At the front of a gauge's table is an opening 510 mm wide and 201 mm deep. It needs a closed surface, level with the frame around it, where operators put down armatures of up to 2.5 kg and lean on a hand. Reckon with 150 N at any edge.

Four blocks carry it. They reach 25 mm in from the front and rear frame members, and their tops lie 5 mm below the frame's top. From the middle of the opening, their M5 threads are 140 mm to the left and right and 83.5 mm to the front and rear.

A rubber mat of 490 x 181 mm, 2 mm thick, is later glued on top and covers the threads. Expect copper dust and oily hands. Yearly number: 60.

The blocks lie 5 mm below the frame's top, so a flat 5 mm sheet comes out level. Aluminium sheet 5052-H32 stands oil and can be routed to outline without tooling, which suits 60 a year. It is deburred and anodised, because damp copper dust pits bare aluminium. At 508 x 199 mm it leaves 1 mm all round in the opening. The corners are rounded to 3 mm.

Four 5.5 mm holes match the blocks' threads. They are countersunk to 11.2 mm for M5 heads, because the mat is glued over them and a proud head would lift it. The countersinks take 2.85 mm of the thickness and leave 2.15 mm under the heads.

A hand on the middle of a short edge leans 114 mm outside the screws. Across the holes, 150 x 114 / (177 x 5² / 6) = 23 N/mm², against at least 130 at which such sheet yields.

Stiffness decides the material. With the screws as pivots and aluminium's modulus of 70 000 N/mm², that edge sinks by 150 x 114² x (280 + 114) / (3 x 70 000 x 199 x 5³ / 12) = 1.8 mm and springs back. Phenolic laminate of the same thickness is strong enough, at about 80 N/mm², but too limp to stay level: with a modulus of about 9000 N/mm², its edge sinks 14 mm.

The part in FreeCAD (millimetres):

```python
"""Apron."""

import math
import FreeCAD as App
import Part
from FreeCAD import Vector

Z = Vector(0, 0, 1)
LEFT, RIGHT = -1, 1
SIDES = (LEFT, RIGHT)
SLAB_Y = 123
SLAB_FOOT_DY = 148
PROFILE = 40
INNER_W = 510
TABLE_FRONT = -286
HALF = PROFILE / 2
TABLE_CROSS_Y = (TABLE_FRONT + HALF, SLAB_Y - SLAB_FOOT_DY)
PANEL_T = 5  # aluminium sheet; laminate is too limp
PANEL_GAP = 1
BLOCK_SCREW_Z = 17
DECK_BLOCK_X = 140
CLEAR = {3: 3.4, 4: 4.5, 5: 5.5, 6: 6.6, 8: 9}
COUNTERSINK = {3: 6.72, 5: 11.2}  # ISO 10642


def corners(width, height):
    return [(u * width / 2, v * height / 2) for v in SIDES for u in SIDES]


def bore(point, way, diameter, depth):
    return Part.makeCylinder(diameter / 2, depth, point, way)


def countersink(point, way, diameter):
    return Part.makeCone(diameter / 2, 0, diameter / 2, point, way)


def make_panel(width, height, holes):
    """Fills an opening of the frame; its outer face is z = 0."""
    w, h = width - 2 * PANEL_GAP, height - 2 * PANEL_GAP
    panel = Part.makeBox(w, h, PANEL_T, Vector(-w / 2, -h / 2, -PANEL_T))
    panel = panel.makeFillet(3, [e for e in panel.Edges if e.BoundBox.ZLength > PANEL_T / 2])
    for x, y in holes:
        panel = panel.cut(bore(Vector(x, y, 0), -Z, CLEAR[5], PANEL_T))
        panel = panel.cut(countersink(Vector(x, y, 0), -Z, COUNTERSINK[5]))
    return panel


def panel_holes(spread, height):
    return [(x, y - math.copysign(BLOCK_SCREW_Z, y)) for x, y in corners(2 * spread, height)]


a, b = TABLE_CROSS_Y
height = b - a - PROFILE

result = make_panel(INNER_W, height, panel_holes(DECK_BLOCK_X, height))
Part.show(result)
```
